We need 900 a year of the central fastener of a robot joint actuator. It draws the output together, carries the spinning rotor and lets the cable through.

Measure depth from the output face, inward. The output flange has a recess 24.2 mm across, with its floor at 1.5 mm depth and its mouth 1.5 mm above the face. The gear carrier behind it is threaded M14 × 0.75 from 1.8 to 14.5 mm. Two ball bearings, 12 × 21 × 5, stand at 34.5 to 39.5 and 48.5 to 53.5 mm; they must slide on and be bonded. A ring magnet of 12 mm bore is bonded on from 54.2 mm.

Two cables of 4.5 mm pass side by side in a liner 0.25 mm thick, and twist by 150° each way. The joint's torque goes through a hexagon, not through this part. Allow 50 N sideways from the rotor, which runs at 3,800 rpm.

The bore comes first. Two 4.5 mm cables and the liner need at least 9.5 mm, and I take 10.4. The bearings' 12 mm bore then leaves a wall of only 0.8 mm, so the part is steel. Free-cutting steel turns cleanly at that wall and in the fine thread.

From the head inward it steps down: a 24 mm head, the M14 × 0.75 thread, a 13 mm shank and an 11.98 mm seat. The bearings slide on with 0.02 mm of play for the adhesive, and the first stops on the shoulder at 34.5 mm.

With 50 N midway between the bearings, the thin seat sees about 6.5 MPa at the shoulder. The shank gives by about 0.003 mm.

The head stays 0.2 mm below the flange's rim. Its bore flares to 14.4 mm so that the cable meets no sharp edge there. At the other end, 56 mm deep, the bolt turns round cables that stand still, with only the thin liner between. A square edge there could chafe through to them, so the bore's edge is rounded by 0.2 mm; 0.29 mm of the end face stays flat. Two 2.6 mm holes in the head take a pin spanner, which leaves the middle free.

The part in OpenSCAD (millimetres):

```openscad
// Large hollow bolt.

$fn = 96;

BONDED = 0.02;  // play of a bearing ring that slides into place and is set with retaining compound

// The actuator's axis is z, the link that it drives lies on z = 0, depths count from there.
bearing_width = 8;
bearing_top = 4.5;
stack_top = 31;
stack = 23;
rotor_bearing_bore = 12;
rotor_bearing_width = 5;
tube_bore = 10.4;
tube_head_d = 24;
dowel = 3;

PILOT_H = 1.5;  // the output's spigot, in the link's recess (H7/h6)
TUBE_HEAD_H = 3;
TUBE_ROUND = 0.2;  // of the bore's rear edge, which turns round a lead that stands still
eps = 0.01;

bearing_end = bearing_top + bearing_width;
stack_end = stack_top + stack;

// Heights at which the rotor's two bearings stand.
rotor_bearings = [-stack_top - 3.5 - rotor_bearing_width, -stack_end + 0.5];

tube_end = rotor_bearings[1] - 2.5;

// Diameter, and where the thread ends.
thread_d = rotor_bearing_bore + 2;
thread_end = -bearing_end - 1;

// From the rear.
function tube_outside() =
    let (
        r = (rotor_bearing_bore - BONDED) / 2,
        head = tube_head_d / 2,
        shoulder = rotor_bearings[0] + rotor_bearing_width,
        under = PILOT_H - TUBE_HEAD_H
    )
    [
        [r - 0.3, tube_end],
        [r, tube_end + 0.3],
        [r, shoulder],
        [r + 0.5, shoulder],
        [r + 0.5, thread_end],
        [thread_d / 2, thread_end + 0.5],
        [thread_d / 2, under - 1.5],
        [r + 0.5, under - 1.5],
        [r + 0.5, under],
        [head, under],
        [head, PILOT_H - 0.2]
    ];

// From the front; its mouth is flared for the lead.
function tube_inside() =
    let (r = tube_bore / 2)
    [
        [r + 2, PILOT_H - 0.2],
        [r + 0.6, PILOT_H - 1.6],
        [r, PILOT_H - 3.2],
        for (angle = [180 : 7.5 : 270])
            [r + TUBE_ROUND * (1 + cos(angle)), tube_end + TUBE_ROUND * (1 + sin(angle))]
    ];

// A hollow bolt: it draws flange, bearing and carrier together, carries the rotor and lets the lead through.
module tube() {
    r = (tube_head_d + tube_bore + 4) / 4;
    difference() {
        rotate_extrude()
            polygon(concat(tube_outside(), tube_inside()));
        for (i = [-1, 1])  // for a pin spanner
            translate([0, i * r, PILOT_H - 2])
                cylinder(d = dowel - 0.4, h = 2 + eps);
    }
}

tube();
```
